Background: a travelling robot pulls itself along a gear rack on the side of a 5,818 mm welded steel beam. The rack needs a seat.

Requirements (x from the beam's middle, y outward from its side face):
- Five rack lengths lie end to end from x = −2,230 to 2,482, on a level seat.
- The rack covers y = 23 to 52; its tooth roots are at y = 45.
- Each length has eight M8 screws at 125 mm pitch and one 8 mm dowel at its middle, all at y = 33.
- Thrust along the rack up to 8.1 kN, with 3 kN pushing the rack toward the beam.
- A shoulder 8 mm high, welded to the beam, lies on the seat from y = 0 to 23 and backs the rack along its whole length.
- Guide blocks pass 23 mm below the seat, the pinion 1 mm above it.
- The seat must be true after welding.
- 60 a year.

A shelf of 50 × 20 mm flat bar in S235, welded along the beam, does this. At 20 mm thick it clears the guide blocks by 3 mm and gives the M8 threads two and a half diameters of depth. At 50 mm wide it supports the rack past its tooth roots; only the tips overhang, by 2 mm.

Friction carries the thrust. Eight M8 screws at about 25 kN each, with a coefficient of 0.12, hold 24 kN per rack length against 8.1 kN. The dowel only keeps the length where it was set.

One bar runs the beam's whole length, so there is no joint under the rack. It is sawn and ground on its back, then welded, the shoulder is welded on above it, and the whole bed is stress-relieved. After that it is drilled and tapped, and its face is ground in front of the shoulder, because welding would spoil a face finished earlier. The dowel holes are reamed together with the rack, once each length has been pitched from its neighbour.

CAD program (FreeCAD, mm):

```python
"""Rack pad. The origin is the middle of its underside, and y points toward the beam: the brief's y is 25 less the y used here."""

import math
import FreeCAD as App
import Part
from FreeCAD import Vector

Z = Vector(0, 0, 1)
EDGE_BREAK = 0.3  # on the sawn ends and the mouths of the threads; the long edges are brushed by hand, which the program leaves out
TRACK_X0, TRACK_L = -4450, 5830
TRACK_MID = TRACK_X0 + TRACK_L / 2
BEAM = 180
BEAM_Y = 240
BEAM_OUT = BEAM_Y + BEAM / 2
END_T = 6
BEAM_L = TRACK_L - 2 * END_T
PAD_W, PAD_T = 50, 20  # bars under rails and rack, finished on the welded and stress-relieved bed
RACK_M = 3
RACK_TEETH = 100
RACK_COUNT = 5
RACK_X0 = -3765
RACK_Y = -379
RACK_SCREW_BACK = 16
RACK_L = RACK_TEETH * math.pi * RACK_M
RACK_HOLES = [RACK_L / 2 + (i - 3.5) * 125 for i in range(8)]


def break_cuts(bar):
    """Breaks the sawn ends of a bar along x, and the mouths of its threads."""
    box = bar.BoundBox
    ends = [e for e in bar.Edges
            if min(e.CenterOfMass.x - box.XMin, box.XMax - e.CenterOfMass.x) < 0.01]
    mouths = [e for e in bar.Edges if isinstance(e.Curve, Part.Circle)]
    return bar.makeChamfer(EDGE_BREAK, ends + mouths)


def bore(bar, at, way, d, depth, lead=0):
    """A bore into the face whose outward normal is way. lead: chamfer at its mouth."""
    bar = bar.cut([Part.makeCylinder(d / 2, depth, p, -way) for p in at])
    if lead:
        bar = bar.cut([Part.makeCone(d / 2 + lead, d / 2, lead, p, -way) for p in at])
    return bar


def fitted(bar, at, way, d, depth, lead=0.5):
    """A seat that is reamed or finish bored."""
    return bore(bar, at, way, d, depth, lead)


def threaded(bar, at, way, d, wall):
    """A thread right through a wall."""
    return bore(bar, at, way, d, wall)


RACK_SCREW_X = [RACK_X0 + i * RACK_L + x for i in range(RACK_COUNT) for x in RACK_HOLES]
RACK_PAD_Y = -BEAM_OUT - PAD_W / 2
RACK_PAD_HOLES = [Vector(x - TRACK_MID, RACK_Y + RACK_SCREW_BACK - RACK_PAD_Y, PAD_T) for x in RACK_SCREW_X]
RACK_DOWEL_X = [RACK_X0 + (i + 0.5) * RACK_L for i in range(RACK_COUNT)]

pad = Part.makeBox(BEAM_L, PAD_W, PAD_T, Vector(-BEAM_L / 2, -PAD_W / 2, 0))
pad = threaded(pad, RACK_PAD_HOLES, Z, 8, PAD_T)
pad = break_cuts(pad)
pad = fitted(pad, [Vector(x - TRACK_MID, RACK_PAD_HOLES[0].y, PAD_T) for x in RACK_DOWEL_X], Z, 8, PAD_T)

result = pad
Part.show(result)
```
